On smooth wet tile the rear of a tracked pool cleaner needs a soft surface that grips. It sits on a plastic roller tube 50 mm across, whose axis runs 42.1 mm above the floor once the tracks stand on it. Brush sleeves on the same tube leave 44 mm of its length free, and an arch of the chassis curves round the roller 54 mm from the axis. The tube turns at 44 rpm in chlorinated water. The piece must turn with it, yet come off by hand when worn; 80,000 a year are required.

Grip needs a wide, soft contact, so this is a thick ring of open PVA foam, which soaks up water and yields to the tile. It is formed in a simple two-part mould that parts at the ring's middle. PVA foam shrinks and hardens as it dries, so all sizes here are those of the soaked ring, and the mould must allow for that. A ring made to them dry would reach the arch at a swell of 6%, and its stretch on the tube would be down from 25% to 18%.

The outside is 98 mm across, and about 104 mm once the ring is stretched onto its tube. That reaches 9.9 mm below the floor line, so the floor squashes the 27 mm of foam on the tube by a little over a third, and the ring still clears the arch by about 2 mm.

The bore is 40 mm. Stretched over the 50 mm tube it stays on without glue, and can be pulled off while it is wet. The stretch also makes it turn with the tube. The floor drags on the ring 42.1 mm from the axis and the tube grips it at 25 mm, so with like friction the tube must be pressed with 42.1 / 25 = 1.7 times the floor's load. That load itself gives 1, and the stretch of 25% adds about 1.3, however stiff the foam, which makes 2.3 in all; the third to spare is needed, as stretched foam slackens with time. A bore of 49 mm, stretched by 2%, would add only some 0.1, and the ring would slip round on the tube; one of 44 mm would add some 0.7, with nothing to spare. The ring is 44 mm wide and narrows by about 1 mm as it is stretched, so it all but fills the room between the brushes, which keep it in place sideways. The two outer edges have a radius of 3 mm.

CAD program (build123d, mm):

```python
"""Foam ring, soaked but not yet stretched. z runs outward along the roller's axis from the robot's middle; the tube ends at z = 143.5, with a brush outside the ring."""

from build123d import *

TUBE_D = 50
TUBE_OUT = 143.5
FOAM_BORE = 0.8 * TUBE_D  # stretched by 25%, the ring grips the tube and turns with it
FOAM_R = 49  # about 52 on the tube
END_BRUSH, FOAM_WIDTH = 10, 44
FOAM_OUT = TUBE_OUT - END_BRUSH

with BuildPart() as ring:
    with BuildSketch(Plane.XY.offset(FOAM_OUT - FOAM_WIDTH)):
        Circle(FOAM_R)
        Circle(FOAM_BORE / 2, mode=Mode.SUBTRACT)
    extrude(amount=FOAM_WIDTH)
    fillet(ring.edges().filter_by(GeomType.CIRCLE).group_by(SortBy.RADIUS)[-1], 3)

result = ring.part
```
